We need the housing between a servo's motor and its back cover. Measure from the middle of the unit's back face, z toward the motor. The 40 mm square cover ends at z 3.4; its corner posts, at x, y = ±16, reach z 6.8. They are 7.8 mm across where x and y both pass ±14.6, and 6.9 mm elsewhere. They take LEGO Technic pins, whose lips catch above the posts, or M3 mounting bolts, tightened to 0.15 N m at most. The 41 mm motor sits at z 15.2. It has M2.5 threads on a 34 mm circle at 45°, M2 threads at x ±8, y ±10.25, both 2.5 deep, and a 21 mm bore, open for 1.1 mm, with an 18.6 mm washer inside. A 16 mm magnet holder turns in the bore and hangs down to z 12.7, over the board's angle sensor. A 10 x 2 x 2 pin bar hangs below the motor at x -17; its pins reach down to z 9.2 and enter a 6 x 2 socket, 4.3 high, on the board. The board, 36.6 mm square and 1.2 thick, has its top at z 8.7; its corners are cut away where x and y both pass ±12.1. Side openings: +x 16 wide to z 10.3, for an RS485 header that rests on ledges in the cover and reaches in to x 11; -y 10 and +y 8 wide to z 7.5; -x 20 wide to z 6. Load: 5 N sideways at z 30. Yearly: 5,000, from tools that open in one pull.

The side openings settle the tool. Each is a notch that runs down to the lower edge, so a two-plate mould in PC-ABS forms them without slides. Walls are 1.4 mm.

A 20.8 mm spigot, 0.9 high, enters the motor's bore with 0.1 mm a side and centres it; its 19.4 mm hole clears the washer. M2.5 x 8 screws hold the motor from inside. Their seats at z 9.7 leave 1 mm above the board, so the heads must be thin.

Four posts end on the board's top at the M2 screws and clamp it. Eight ribs guide its edges with 0.1 mm a side before the motor's pins engage. Ledges at z 13.1 trap the ends of the pin bar.

The mounting bolts come out on flat seats at z 11.5. That leaves 3.7 mm under the motor, enough for a 6 mm washer (ISO 7092) and a nut to slide in from the side. The common 7 mm washer doesn't fit the 6.1 mm seats.

The model, in CadQuery:

```python
"""Upper shell."""

import math
import cadquery as cq

HOUSING_H = 15.2
EDGE_BREAK = 0.2
LEAD_IN = 0.3
BEARING_D = 21
BASE_FLOOR = 2.5
MOTOR_SCREW_PCD = 34
MOTOR_SCREW_L = 8
CASE_SCREW_X = 16
CASE_SCREW_Y = 20.5
LEAD_X = -17
BODY, CORNER_R = 40, 4
WALL = 1.4
DRAFT = 1
WALL_DRAFT = 0.6
FIT = 0.1  # between mouldings, a side
SEAM_Z = 3.4
SLOT_Z = 8
SHOULDER_Z = 12
TONGUE_Z = SEAM_Z + FIT  # the case screws clamp posts and board before the seam shuts
EDGE_R = 0.5
ROOT_R = 0.4
NECK_D = 39.7  # round neck under the motor
TONGUE_W = 29
CORNER_PITCH = 32  # mounting holes, in line with the cover's LEGO Technic pin holes: 4 x 8 mm
POST_INNER_D = 6.9
CORNER_BLOCK_R = 3.6
MOUNT_HOLE, MOUNT_SEAT_D, MOUNT_SEAT_DEPTH = 3.2, 6.1, 0.5
MOUNT_SEAT_Z = SHOULDER_Z - MOUNT_SEAT_DEPTH
MOTOR_SCREW_HOLE, MOTOR_BOSS_D, MOTOR_HEAD_ROOM = 2.7, 5.4, 4.7
CASE_HOLE = 2.2
SCREW_TIP_Z = HOUSING_H + BASE_FLOOR  # all eight screws fill their threads, and end there
MOTOR_SEAT_Z = SCREW_TIP_Z - MOTOR_SCREW_L
BOARD_POST_D = 4.2
PILOT_D, PILOT_BORE, PILOT_H = BEARING_D - 2 * FIT, 19.4, 0.9  # centres the motor over the sensor
RIB_T = 1
GUIDE_PITCH, GUIDE_LEAD = 21.8, 1  # two ribs on each wall centre the board before the motor's pins enter
BUS_RIB_PITCH = 10
LABEL_DEPTH = 0.2
SIDE_LABEL_W, SIDE_LABEL_Z = 16, 9.5
LENS_W, LENS_Z, LENS_R = 20, 6, 1
BOARD_W, BOARD_T, BOARD_Z = 36.6, 1.2, 7.5
PHASE_BAR_L = 10
PHASE_BAR_W = 2
PHASE_BAR_H = 2
PHASE_SOCKET_L = 6
PHASE_WAY_GAP = 0.3
PHASE_LEDGE_Z = HOUSING_H - PHASE_BAR_H - FIT  # the bar's ends are trapped between these ledges and the motor base
I2C_W = 10
BUS_W = 16
BUS_FROM_X = 11
BUS_TO_Z = 10.3
DEBUG_W = 8
PORT_GAP = 0.15
HALF = BODY / 2
CORNERS = [(x * CORNER_PITCH / 2, y * CORNER_PITCH / 2) for x in (-1, 1) for y in (-1, 1)]
CASE_SCREWS = [(x * CASE_SCREW_X / 2, y * CASE_SCREW_Y / 2) for x in (-1, 1) for y in (-1, 1)]
MOTOR_SCREWS = [(MOTOR_SCREW_PCD / 2 * math.cos(math.radians(a)), MOTOR_SCREW_PCD / 2 * math.sin(math.radians(a))) for a in range(45, 360, 90)]


def level(z, down=False):
    """A sketch plane at height z; a drafted extrusion narrows away from it."""
    return cq.Workplane(cq.Plane((0, 0, z), (1, 0, 0), (0, 0, -1 if down else 1)))


def lean(height, angle=DRAFT):
    return height * math.tan(math.radians(angle))


def corner_blocks():
    """Plan of the four corners that stay solid round the mounting holes."""
    pitch = CORNER_PITCH - 2 * CORNER_BLOCK_R + HALF
    return (
        cq.Sketch()
        .rarray(pitch, pitch, 2, 2)
        .rect(HALF, HALF)
        .reset()
        .vertices()
        .fillet(CORNER_BLOCK_R)
    )


def corner_gaps():
    """The room between the upper shell's tongues, in which the lower shell's posts stand."""
    pitch = TONGUE_W + HALF / 2
    return (
        level(SEAM_Z)
        .rarray(pitch, pitch, 2, 2)
        .rect(HALF / 2, HALF / 2)
        .extrude(SLOT_Z - SEAM_Z, taper=DRAFT)
    )


def wall_notch(angle, width, from_z, to_z, inner=HALF - WALL - 1, radius=0.0):
    """A drafted notch through the wall that faces that way. It is open at from_z, and `width` wide at to_z."""
    height, depth = to_z - from_z, HALF - inner + 2
    notch = (
        level(from_z)
        .center(inner - lean(height) + depth / 2, 0)
        .rect(depth, width + 2 * lean(height))
        .extrude(height, taper=DRAFT)
    )
    if radius:
        notch = notch.edges("|X and >Z").fillet(radius)
    return notch.rotate((0, 0, 0), (0, 0, 1), angle)


def upper_notches():
    """All that is cut out of the upper shell's side walls."""
    top = BOARD_Z + FIT
    label_floor = HALF - lean(SIDE_LABEL_Z - SEAM_Z, WALL_DRAFT) - LABEL_DEPTH / 2
    return [
        corner_gaps(),
        wall_notch(-90, I2C_W + 2 * PORT_GAP, SEAM_Z, top),
        wall_notch(0, BUS_W + 2 * PORT_GAP, SEAM_Z, BUS_TO_Z + PORT_GAP),
        wall_notch(90, DEBUG_W + 2 * PORT_GAP, SEAM_Z, top),
        wall_notch(90, SIDE_LABEL_W, SEAM_Z, SIDE_LABEL_Z, inner=label_floor),
        wall_notch(180, LENS_W, SEAM_Z, LENS_Z, radius=LENS_R)]


def upper_skin():
    """The upper shell's outside, still solid."""
    foot_z = SHOULDER_Z - 2 * EDGE_R
    neck = (
        level(foot_z)
        .circle(NECK_D / 2 + lean(2 * EDGE_R))
        .extrude(HOUSING_H - foot_z, taper=DRAFT)
        .edges(">Z")
        .fillet(EDGE_R)
    )
    pilot_r, pilot_z = PILOT_D / 2 - lean(PILOT_H), HOUSING_H + PILOT_H
    pilot = (
        cq.Workplane("XZ")
        .polyline([
            (0, HOUSING_H),
            (PILOT_D / 2, HOUSING_H),
            (pilot_r + lean(EDGE_BREAK), pilot_z - EDGE_BREAK),
            (pilot_r - EDGE_BREAK, pilot_z),
            (0, pilot_z),
        ])
        .close()
        .revolve(360, (0, 0, 0), (0, 1, 0))
    )
    skin = (
        level(TONGUE_Z)
        .placeSketch(cq.Sketch().rect(BODY, BODY).vertices().fillet(CORNER_R))
        .extrude(SHOULDER_Z - TONGUE_Z, taper=WALL_DRAFT)
        .faces(">Z")
        .edges()
        .fillet(EDGE_R)
        .union(neck)
        .union(pilot)
    )
    # seats of the mounting nuts, which scallop the neck
    skin = skin.cut(
        level(HOUSING_H, down=True)
        .pushPoints(CORNERS)
        .circle(MOUNT_SEAT_D / 2 + lean(HOUSING_H - MOUNT_SEAT_Z, WALL_DRAFT))
        .extrude(HOUSING_H - MOUNT_SEAT_Z, taper=WALL_DRAFT)
    )
    # pocket of the motor's header, and its lead-in
    for grow, depth, taper in ((FIT + lean(PHASE_BAR_H), HOUSING_H - PHASE_LEDGE_Z, DRAFT), (FIT + LEAD_IN, LEAD_IN, 45)):
        skin = skin.cut(
            level(HOUSING_H, down=True)
            .center(LEAD_X, 0)
            .rect(PHASE_BAR_W + 2 * grow, PHASE_BAR_L + 2 * grow)
            .extrude(depth, taper=taper)
        )
    return skin


def board_guides():
    """The two ribs on the wall at +x, each with a ramp at its open end."""
    face, ramp_z, top_z = BOARD_W / 2 + FIT, TONGUE_Z + GUIDE_LEAD, SHOULDER_Z - WALL
    return (
        cq.Workplane("XZ", origin=(0, (GUIDE_PITCH + RIB_T) / 2, 0))
        .polyline([
            (HALF - WALL + FIT, TONGUE_Z),
            (HALF - WALL + FIT, top_z),
            (face - lean(top_z - BOARD_Z, WALL_DRAFT), top_z),
            (face + lean(BOARD_Z - ramp_z, WALL_DRAFT), ramp_z),
        ])
        .close()
        .extrude(RIB_T)
        .mirror("XZ", union=True)
    )


def upper_room():
    """The hollow inside the upper shell, round its corner blocks, bosses, posts and ribs."""
    ledge_z, ceiling_z, post_z = SHOULDER_Z - WALL, HOUSING_H - WALL, BOARD_Z + BOARD_T
    neck_room = (
        level(ledge_z - WALL)
        .circle(NECK_D / 2 - WALL)
        .extrude(ceiling_z - ledge_z + WALL, taper=DRAFT)
        .edges(">Z")
        .fillet(ROOT_R)
    )
    room = (
        level(SEAM_Z)
        .rect(BODY - 2 * WALL, BODY - 2 * WALL)
        .extrude(ledge_z - SEAM_Z, taper=WALL_DRAFT)
        .faces(">Z")
        .edges()
        .fillet(ROOT_R)
        .union(neck_room)
    )
    room = room.cut(
        level(ceiling_z, down=True)
        .placeSketch(corner_blocks())
        .extrude(ceiling_z - SLOT_Z, taper=DRAFT)
    )
    # bosses of the motor screws
    room = room.cut(
        level(ceiling_z, down=True)
        .polarArray((MOTOR_SCREW_PCD + MOTOR_BOSS_D) / 2, 45, 360, 4)
        .slot2D(2 * MOTOR_BOSS_D, MOTOR_BOSS_D)
        .extrude(ceiling_z - MOTOR_SEAT_Z, taper=DRAFT)
    )
    # posts that clamp the board
    room = room.cut(
        level(ceiling_z, down=True)
        .pushPoints(CASE_SCREWS)
        .circle(BOARD_POST_D / 2 + lean(ceiling_z - post_z))
        .extrude(ceiling_z - post_z, taper=DRAFT)
    )
    guides = board_guides()
    for angle in range(0, 360, 90):
        room = room.cut(guides.rotate((0, 0, 0), (0, 0, 1), angle))
    # ribs that hold the RS485 header down on its ledges
    room = room.cut(
        level(ceiling_z, down=True)
        .center((BUS_FROM_X + HALF) / 2, 0)
        .rarray(1, BUS_RIB_PITCH, 1, 2)
        .rect(HALF - BUS_FROM_X, RIB_T)
        .extrude(ceiling_z - BUS_TO_Z - PORT_GAP, taper=WALL_DRAFT)
    )
    # boss round the motor's header
    room = room.cut(
        level(ceiling_z, down=True)
        .center(LEAD_X, 0)
        .rect(PHASE_BAR_W + 2 * (FIT + RIB_T), PHASE_BAR_L + 2 * (FIT + RIB_T))
        .extrude(ceiling_z - PHASE_LEDGE_Z + RIB_T, taper=DRAFT)
    )
    # way for the motor's socket
    room = room.union(
        level(ledge_z - WALL)
        .center(LEAD_X, 0)
        .rect(PHASE_BAR_W + 2 * PHASE_WAY_GAP, PHASE_SOCKET_L + 2 * PHASE_WAY_GAP)
        .extrude(PHASE_LEDGE_Z - ledge_z + WALL, taper=WALL_DRAFT)
    )
    # room for the motor screws' heads
    room = room.union(
        level(SEAM_Z)
        .pushPoints(MOTOR_SCREWS)
        .circle(MOTOR_HEAD_ROOM / 2 + lean(MOTOR_SEAT_Z - SEAM_Z))
        .extrude(MOTOR_SEAT_Z - SEAM_Z, taper=DRAFT)
    )
    # the tongues are relieved for the posts, and centre on them
    room = room.union(
        level(SEAM_Z)
        .pushPoints(CORNERS)
        .circle(POST_INNER_D / 2 + FIT)
        .extrude(SLOT_Z - SEAM_Z, taper=DRAFT)
    )
    return room


shell = upper_skin().cut(upper_room())
for notch in upper_notches():
    shell = shell.cut(notch)
for places, d, top in ((CORNERS, MOUNT_HOLE, MOUNT_SEAT_Z), (MOTOR_SCREWS, MOTOR_SCREW_HOLE, HOUSING_H), (CASE_SCREWS, CASE_HOLE, HOUSING_H)):
    shell = shell.cut(
        level(0)
        .pushPoints(places)
        .circle(d / 2 + lean(top, WALL_DRAFT))
        .extrude(top, taper=WALL_DRAFT)
    )
# way for the magnet holder and the wave washer
shell = shell.cut(
    level(HOUSING_H - WALL)
    .circle(PILOT_BORE / 2 + lean(WALL + PILOT_H))
    .extrude(WALL + PILOT_H, taper=DRAFT)
)

result = shell
```
